- Job: turn the braking energy of a drive into heat, at 72 ohm cold within 10%.
- It lies on a flat ceramic core, 46 x 5 mm with half-round edges and 73 mm long. The core's edges can be grooved to follow it.
- Datum: the middle of the core's first end; x along, y across, z up from the middle plane.
- Its ends are welded to nickel tabs, 4 mm wide and 0.5 mm thick, on the core's top face. One is centred on y = -13.5 and reaches from the first end to x = 4.9. The other is centred on y = 7.5 and reaches from the far end back to x = 68.1.
- An insulating wrap lies 4.1 mm above and below the middle plane; about 1 mm of sand must fit between.
- Duty: 100 W continuously at about 400 °C, then a stop of 2,000 J within 0.2 s, at up to 850 V.

The stop settles the wire's size, since 0.2 s is too short to shed much heat. Nichrome of 0.4 mm has 8.67 ohm/m, so 72 ohm takes 8.3 m, or 8.8 g. It heats by 2,000 / (8.8 x 0.46) = 490 K at most, to about 890 °C. A 0.3 mm wire of the same resistance has a third of the mass and would rise by about 1,570 K.

One turn is 82 + π x 5.4 = 99 mm, which gives 84 turns. At 0.75 mm pitch they span 62.3 mm and leave 0.35 mm between wires that differ by only 10 V.

The wire crosses the flat faces square and moves on half a pitch round each edge, so it lies taut in grooves. Over the turns, 1.2 mm remains for sand.

The first and last runs lie on top of the tabs, where they are spot-welded. Their centres are 1.5 mm from that of the nearest turn and 1 mm from the tab's end.

The model, in CadQuery:

```python
"""Winding."""

import cadquery as cq

FORMER_L = 73
FORMER_W, FORMER_T = 46, 5  # leaves 1.2 between wire and liner
WIRE_D, TURNS, WIRE_PITCH = 0.4, 84, 0.75  # 8.3 m of NiCr 80/20 at 8.67 ohm/m
WINDING_X = (FORMER_L - (TURNS - 1) * WIRE_PITCH) / 2
WIRE_SPAN = 1.5
START_X = WINDING_X - WIRE_SPAN
STRIP_T = 0.5
STRIP_W = 4
TAIL_Y = 7.5
START_Y = -13.5


def wire_crossings():
    """Ends of the wire's straight runs, over and under the former in turn; the first and last lie on the terminals."""
    z, edge = (FORMER_T + WIRE_D) / 2, (FORMER_W - FORMER_T) / 2
    runs = [(START_X, START_Y + STRIP_W / 2, -edge, z + STRIP_T)]
    for n in range(2 * TURNS - 1):
        runs.append((WINDING_X + n * WIRE_PITCH / 2, *((edge, -edge, z) if n % 2 else (-edge, edge, -z))))
    runs.append((FORMER_L - START_X, edge, TAIL_Y - STRIP_W / 2, z + STRIP_T))
    return [(cq.Vector(x, y0, z), cq.Vector(x, y1, z)) for x, y0, y1, z in runs]


runs = wire_crossings()
edges = []
for (start, end), (onward, _) in zip(runs, runs[1:]):
    edges.append(cq.Edge.makeLine(start, end))
    edges.append(cq.Edge.makeTangentArc(end, end - start, onward))
edges.append(cq.Edge.makeLine(*runs[-1]))
path = cq.Wire.assembleEdges(edges)

winding = (
    cq.Workplane("XZ", origin=runs[0][0].toTuple())
    .circle(WIRE_D / 2)
    .sweep(path, transition="transformed")
)

result = winding
```
